- Carries two guide rollers that steer a telescoping steel column, and sets them against it.
- Rollers: sealed, bore 35 mm, 70 mm long each, hub 42 mm across, tread 85 mm.
- They sit between two walls with inner faces 160 mm apart. The walls are 12 or 18 mm thick and have 21 mm holes on one axis. The welded gap scatters by about a millimetre.
- The column's surface varies, so the rollers must be adjustable by 1.5 mm toward or away from it, then stay put.
- Load: 12 kN across the pair.
- Slurry, daily use; set in the field with hand tools.
- 60 a year.

Adjustment comes from the axle itself. Its two M20 end threads lie 2 mm off its axis, so turning it about its screws moves the rollers ±2 mm. A 6 mm cross hole in the collar takes a tommy bar. The tightened screws then clamp it between the walls.

It is turned from 42CrMo4 and zinc plated. The journals are 34.95 mm. A collar, 42 mm across and 17 mm wide, parts the rollers and leaves each 0.5 mm of play to the axle's end. The shims are 32 mm across and may not catch a 35 mm bore, so a roller can float on to the wall, 1.5 mm in all. The length of 158 mm leaves 1 mm at each end for shims.

Each roller's 6 kN acts 36.5 mm from its wall: 219 N m, or about 60 MPa beside the thread. The offset leaves only 5.5 mm of wall round the M20 threads, which is why I choose the alloy steel.

CAD program (FreeCAD, mm):

```python
"""Middle axle."""

import math
import FreeCAD as App
import Part
from FreeCAD import Vector

AXLE_SHIM = (22, 32, 1)
CARRIER_GAP = 160
ROLLER_BORE = 35
ROLLER_HUB_D = 42
ROLLER_PLAY = 0.5
ROLLER_L = {"Wide": 105, "Middle": 70, "Short": 60}  # two on each axle, near the corners of the section
AXLE_PLAY, AXLE_SCREW, AXLE_THREAD = 0.05, 20, 42
AXLE_THROW, TOMMY_D = 2, 6  # a tommy bar turns the eccentric axle until its rollers bear, and its two screws clamp it
WIDE_SPAN = 227  # between the lugs of a front roller
COLUMN_BOX = (200, 150, 8)
LOW_GAP = COLUMN_BOX[1] - 2 * COLUMN_BOX[2]


def tap_drill(d):
    return {4: 3.3, 6: 5, 8: 6.8, 10: 8.5, 12: 10.2, 16: 14, 20: 17.5}[d]


def drill_depth(d, thread):
    return thread + round(4 * (d - tap_drill(d)))


def blind_thread(d, thread, face, way):
    """What a blind tapped hole takes away, from the centre of its mouth along way."""
    core, depth = tap_drill(d) / 2, drill_depth(d, thread)
    return Part.makeCylinder(d / 2, thread, face, way).multiFuse([
        Part.makeCylinder(core, depth, face, way),
        Part.makeCone(core, 0, core * math.tan(math.radians(20)), face + way * depth, way),
    ]).removeSplitter()


ROLLER_SPAN = {"Wide": WIDE_SPAN, "Middle": CARRIER_GAP, "Short": LOW_GAP}


def axle_half(size):
    return ROLLER_SPAN[size] / 2 - AXLE_SHIM[2]


def collar_half(size):
    return axle_half(size) - ROLLER_PLAY - ROLLER_L[size]


def chamfered_rod(d, half, chamfer):
    """A cylinder about Z, centred on the origin, with both its rims chamfered."""
    rod = Part.makeCylinder(d / 2, 2 * half, Vector(0, 0, -half))
    return rod.makeChamfer(chamfer, [e for e in rod.Edges if isinstance(e.Curve, Part.Circle)])


def axle_outside(size):
    rod = chamfered_rod(ROLLER_BORE - AXLE_PLAY, axle_half(size), 1)
    collar = chamfered_rod(ROLLER_HUB_D, collar_half(size), 0.5)
    return rod.fuse(collar).removeSplitter()


size = "Middle"

half = axle_half(size)
part = axle_outside(size)
for end in (-1, 1):
    part = part.cut(blind_thread(AXLE_SCREW, AXLE_THREAD, Vector(0, -AXLE_THROW, end * half), Vector(0, 0, -end)))
part = part.cut(Part.makeCylinder(TOMMY_D / 2, ROLLER_HUB_D + 2, Vector(-ROLLER_HUB_D / 2 - 1, 0, 0), Vector(1, 0, 0)))

result = part
Part.show(result)
```
